Below a router's hood there is a gap of 418 mm down to the table, through which chips would fly. Close it on the three sides of the hood's door.

The door is 2 mm sheet, seen from above a U: two sides of 365 mm, a front of 440 mm, and corners cut off by 40 x 40 mm. Nine M4 studs point inward, 16 mm above its lower edge: three on each side and three in front, 140 mm apart. Steel strips 24 mm high will clamp whatever hangs there. At the hinge end a steel bar, 30 mm wide and 10 mm thick, runs down the inside of the door almost to its lower edge.

The hood keeps its height while it crosses boards and workpieces at 20 m/min, so the skirt must give way without marking them. The operator wants to see the cutter. 60 a year.

It must be soft and clear. Soft PVC would do both, but it gives off chlorine compounds under the laser, so I choose clear silicone sheet, 1.5 mm thick.

One band goes round all three sides, because joints at the corners would let chips out. It is cut flat, and follows the door's corners in bends of 6 mm radius.

The band is 444 mm high. It overlaps the door by 32 mm inside, enough for the clamp strips, and ends 6 mm above the table, so it doesn't drag on the bare surface. Nine holes of 4.5 mm button onto the studs and hold it while the strips go on. At the hinge end the upper corner is cut away by 32 x 32 mm to clear the steel bar.

Over tall workpieces an unslit band folds up and leaves gaps beside them. I accept that, as most work is flat board.

The part in OpenSCAD (millimetres):

```openscad
// Door skirt.

$fn = 96;

TABLE_Z = 850;
THIN = 1.5;
SHEET = 2;
HOOD_W = 260;
HOOD_FRONT = -665;
HOOD_HINGE = -259;
HOOD_CUT = 40;
HOOD_Z = [1268, 1573];
WINDOW_X = -456;
STILE = [30, 10];
SKIRT_Z = [TABLE_Z + 6, 1300];
SKIRT_SCREW_Z = 1284;
SKIRT_PITCH = 140;
CLEAR_4 = 4.5;
BEND = 6;  // inside radius of the folds
eps = 0.1;

DOOR_END = HOOD_HINGE - 1;
DOOR = [
    [DOOR_END + HOOD_CUT, HOOD_W],
    [HOOD_FRONT + HOOD_CUT, HOOD_W],
    [HOOD_FRONT, HOOD_W - HOOD_CUT],
    [HOOD_FRONT, HOOD_CUT - HOOD_W],
    [HOOD_FRONT + HOOD_CUT, -HOOD_W],
    [DOOR_END + HOOD_CUT, -HOOD_W]
];
STILE_X = [DOOR_END - STILE[0], DOOR_END];

function row(count, pitch) = [for (k = [0 : count - 1]) (k - (count - 1) / 2) * pitch];

// Outer face of the skirt, running on past the open rear end.
module outline() {
    offset(r = BEND + THIN)
        offset(delta = -SHEET - BEND - THIN)
            polygon(DOOR);
}

module folded_sheet() {
    translate([0, 0, SKIRT_Z[0]])
        linear_extrude(SKIRT_Z[1] - SKIRT_Z[0])
            difference() {
                outline();
                offset(delta = -THIN) outline();
                // open rear end
                translate([DOOR_END, -HOOD_W])
                    square([HOOD_CUT + 1, 2 * HOOD_W]);
            }
}

module screw_holes() {
    for (s = row(3, SKIRT_PITCH)) {
        // through both sides
        translate([WINDOW_X + s, 0, SKIRT_SCREW_Z])
            rotate([90, 0, 0])
                cylinder(d = CLEAR_4, h = 2 * HOOD_W, center = true);
        // front
        translate([HOOD_FRONT, s, SKIRT_SCREW_Z])
            rotate([0, 90, 0])
                cylinder(d = CLEAR_4, h = 2 * SHEET + THIN);
    }
}

difference() {
    folded_sheet();
    screw_holes();
    // room for the stile
    translate([STILE_X[0] - 2, -HOOD_W, HOOD_Z[0]])
        cube([HOOD_HINGE - STILE_X[0] + 2, STILE[1], SKIRT_Z[1] - HOOD_Z[0] + eps]);
}
```
